Design the end wall of the crane's carriage box, on the side where the emergency stop is mounted.

The box is 580 mm wide outside and stands on a flat base plate; the deck's underside is 385 mm higher. Steel corner posts, 30 mm square, carry the deck. They stand against the wall's inner face, from 256 to 286 mm either side of the middle. The side walls end against the same inner face.

From the middle of the wall's foot, seen from outside:
- Stop button box, 80 × 110 mm, centred at (210, 305). It has two M5 threads in its back, 40 mm above and below centre, and a 6 mm cable from the middle.
- An earth lead with an M5 ring terminal arrives inside at (120, 150).

Motors warm the box: leave 3,500 mm² for air at the foot. The wall carries no crane weight, only slaps on the button. Hands touch its upright edges. Three a year.

This wall closes the box and holds a button, so 4 mm S235 sheet is enough. It is laser cut flat and welded to the steel posts. It is the full 580 mm wide, so it covers the ends of the side walls.

Air comes in through a notch 420 mm wide and 10 mm high along the foot, about 4,200 mm². That leaves an 80 mm foot at each end, where the posts stand.

The button box takes two 5.5 mm holes, at heights of 265 and 345 mm, with a 16 mm hole between them for its cable. Its screws go in from inside, out of reach.

The earth point is an M5 thread straight in the sheet: 4 mm gives five turns, enough for a ring terminal. It is drilled and tapped after welding. The thread, and a 15 mm circle round it on the inner face, are masked from the paint, so that the terminal lies on bare steel. The two upright outer edges are broken before painting.

The model, in CadQuery:

```python
"""Rear wall."""

import cadquery as cq

CLEAR = {3: 3.4, 4: 4.5, 5: 5.5, 6: 6.6, 8: 9, 10: 11, 12: 13.5}
RAIL_SEAT = 125
BLOCK_H = 45
BASE_T = 25
BASE_Z = RAIL_SEAT + BLOCK_H
BOX = 580
WALL_T = 4
DECK_T = 20
DECK_TOP = 600
BOX_Z, DECK_Z = BASE_Z + BASE_T, DECK_TOP - DECK_T
BOX_H = DECK_Z - BOX_Z
VENT_W, VENT_H = 420, 10
STOP_BOX_X = -210
STOP_BOX_Z = 500


def moved(points, dx, dy):
    return [(x + dx, y + dy) for x, y in points]


WALL_EARTH = (120, 150)
STOP_BOX_SCREWS = [(0, -40), (0, 40)]

vent = (
    cq.Workplane("XY")
    .rect(VENT_W, 2 * VENT_H)
    .extrude(WALL_T)
    .edges("|Z")
    .fillet(4)
)

wall = (
    cq.Workplane("XY")
    .box(BOX, BOX_H, WALL_T, centered=(True, False, False))
    .cut(vent)
    .faces(">Z")
    .workplane(origin=(0, 0, WALL_T))
    .pushPoints(moved(STOP_BOX_SCREWS, -STOP_BOX_X, STOP_BOX_Z - BOX_Z))
    .hole(CLEAR[5])
    .pushPoints([(-STOP_BOX_X, STOP_BOX_Z - BOX_Z)])
    .hole(16)
    .pushPoints([WALL_EARTH])
    .hole(5)
)

result = wall
```
